Design the top of a small drone motor's rotor, which joins shaft, magnet ring and propeller and spins at up to 40,000 rpm under 2.1 N of thrust. Heights count from the motor's mounting face: the propeller sits at 12 mm and is held by two M2 screws 5 mm apart that reach 2.5 mm down; the steel ring, 14.2 mm outside and 13 mm in the bore, ends at 9.6 mm, and its magnets must stop at 9 mm; the shaft has a 2.024 mm collar for a press fit, with a flange below that ends at 9 mm. The windings reach 8.6 mm and need cooling air from above, and 20,000 are wanted a year.

At 40,000 rpm, ring, shaft and propeller must share one axis, so the propeller's seat, the spigot and the shaft hole are turned in one holding. The 12.98 mm spigot centres the ring with 0.02 mm of play and reaches down to 9 mm, where the magnets stop against it.

The hub is 3 mm thick, enough for the screws' 2.5 mm. Only 0.5 mm of metal is left between each M2 thread and the 2 mm shaft hole, so I use 7075-T6 rather than a softer alloy.

Air enters through a ring of windows between 8 and 12 mm diameter. Three spokes 3 mm wide cross it, each lightened by a 1.1 mm slot, and the windows' corners are rounded to 0.8 mm for the cutter. From the 8 mm seat the top slopes down to a rim 0.5 mm high. The piece is milled while still on the bar, then parted off and anodised.

The part in CadQuery (millimetres):

```python
"""Motor bell. The cap of the rotor: a spigot for the ring, three slotted spokes, and the propeller's seat."""

import cadquery as cq

M2 = 2
PROP_SCREWS = 5
MOTOR_H = 12
BELL_D = 14.2
RING_BORE = 13
RING_TOP = 9.6
CAP_RIM = 0.5
SEAT_D = 8
SPOKES, SPOKE_W, SPOKE_SLOT, SPOKE_ANGLE, VENT_D, VENT_R = 3, 3, 1.1, 15, 12, 0.8
BELL_Z = 9
COLLAR_D = 2
SPIGOT_PLAY = 0.02

rim, spigot, vent, seat = BELL_D / 2, (RING_BORE - SPIGOT_PLAY) / 2, VENT_D / 2, SEAT_D / 2

bell = (
    cq.Workplane("XZ")
    .polyline([(0, BELL_Z), (spigot, BELL_Z), (spigot, RING_TOP), (rim, RING_TOP), (rim, RING_TOP + CAP_RIM), (seat, MOTOR_H),
               (0, MOTOR_H)])
    .close()
    .revolve(360, (0, 0, 0), (0, 1, 0))
)

spokes = (
    cq.Workplane("XY")
    .polarArray(rim / 2, 0, 360, SPOKES)
    .box(rim, SPOKE_W, MOTOR_H, centered=(True, True, False))
)
vents = (
    cq.Workplane("XY")
    .circle(vent)
    .circle(seat)
    .extrude(MOTOR_H)
    .cut(spokes)
    .edges("|Z")
    .fillet(VENT_R)
    .rotate((0, 0, 0), (0, 0, 1), SPOKE_ANGLE)
)
slots = (
    cq.Workplane("XY")
    .polarArray((seat + vent) / 2, SPOKE_ANGLE, 360, SPOKES)
    .slot2D(vent - seat, SPOKE_SLOT)
    .extrude(MOTOR_H)
)

result = (
    bell.cut(vents)
    .cut(slots)
    .faces(">Z")
    .workplane(origin=(0, 0, MOTOR_H))
    .hole(COLLAR_D)
    .rarray(PROP_SCREWS, 1, 2, 1)
    .hole(M2)
)
```
